We need the larger gear of a drill head's middle reduction, 100 a year. Positions are forward from the joint between the gear cases.

It is driven by a pinion with 12 teeth, module 2.5, 25 degree pressure angle and profile shift +0.2, whose axis is 66.25 mm away. The pinion's teeth cover the whole width available.

It drives a shaft with a milled hexagon, 24 mm across flats, from −61 to −22. A shoulder stops it in front, and a circlip goes behind it. It must sit without play, as the torque reverses whenever rods are unscrewed.

Torque on the shaft is 263 N·m in drilling and 527 N·m at stall. The gears run in oil. The case wall is at −20, the next gear behind at −62.5, and the case leaves a radius of 57.5 mm.

At 66.25 mm and module 2.5 the two gears share 53 teeth, so this one has 41. A profile shift of −0.2 balances the pinion's, and the tip is 106.5 mm across, 4 mm clear of the case.

At stall the teeth carry 527 N·m / 51.25 mm = 10.3 kN. I use all of the hexagon's length: 38.8 mm of tooth, or 265 N/mm, with 0.2 mm left so that shoulder and circlip don't pinch it.

The bore is a hexagon of 23.98 mm, pressed onto 24. That takes out the play in both directions, and the flats carry the torque without a key. The body stays a solid disc: at about 2.3 kg, lightening holes would only add work.

It is 42CrMo4, turned, broached and hobbed, with the teeth hardened by induction, which leaves the middle tough round the hexagon's corners.

The part in CadQuery (millimetres):

```python
"""Second wheel. z runs forward, and z = 0 lies 39 mm ahead of the joint between the gear cases."""

import cadquery as cq
from math import atan2, cos, pi, radians, sin, sqrt, tan

WHEEL_2 = (2.5, 41, -0.2, 25)
BACKLASH, HEX_GRIP = 0.2, 0.02
HEXES = (12, 22, 24, 41)  # across flats, from the rotor to the spindle
STAGE_2_Z = (-100, -61)


def hexagon(flats, z):
    """A hexagon at height z, its corners on the x axis."""
    return cq.Workplane("XY", origin=(0, 0, z)).polygon(6, flats / cos(pi / 6))


def tip_d(gear):
    module, teeth, shift, _ = gear
    return module * (teeth + 2 + 2 * shift)


def gear_face(gear, z, relief=0.0):
    """Involute teeth with the roots that a hob leaves; one tooth lies on the x axis. relief: taken off each flank."""
    module, teeth, shift, pressure_angle = gear
    alpha, pitch_r, tip_r, nose = radians(pressure_angle), module * teeth / 2, tip_d(gear) / 2, 0.2 * module
    root_r = pitch_r - (1.25 - shift) * module
    flank = lambda h: module * (pi / 4 + shift * tan(alpha)) - BACKLASH / 4 - relief / cos(alpha) + (pitch_r - h) * tan(alpha)
    corner = flank(root_r + nose) + nose / cos(alpha)
    hob = [(corner - nose * sin(a), root_r + nose - nose * cos(a)) for a in ((pi / 2 - alpha) * k / 10 for k in range(11))]
    hob += [(flank(h), h) for h in (root_r + nose + (tip_r - root_r) * k / 200 for k in range(200))]

    def half_tooth(r):
        return min((side + run) / pitch_r - atan2(run, h) for side, h in hob if h <= r for run in (sqrt(r * r - h * h), -sqrt(r * r - h * h)))

    points = [(r, half_tooth(r)) for r in (root_r + (tip_r - root_r) * (k / 11) ** 2 for k in range(12))]
    spot = lambda r, a: (r * cos(a), r * sin(a))
    step = 2 * pi / teeth
    profile = cq.Workplane("XY", origin=(0, 0, z)).moveTo(*spot(root_r, -points[0][1]))
    for k in range(teeth):
        mid = step * k
        rise, fall = ([spot(r, mid + way * half) for r, half in points] for way in (-1, 1))
        profile = (
            profile.spline(rise[1:], includeCurrent=True)
            .threePointArc(spot(tip_r, mid), fall[-1])
            .spline(fall[-2::-1], includeCurrent=True)
            .threePointArc(spot(root_r, mid + step / 2), spot(root_r, mid + step - points[0][1]))
        )
    return profile.close()


gear = WHEEL_2
flats = HEXES[2]
zs = STAGE_2_Z

part = gear_face(gear, zs[0]).extrude(zs[1] - zs[0] - 0.2)
part = part.cut(hexagon(flats - HEX_GRIP, zs[0]).extrude(zs[1] - zs[0]))

result = part
```
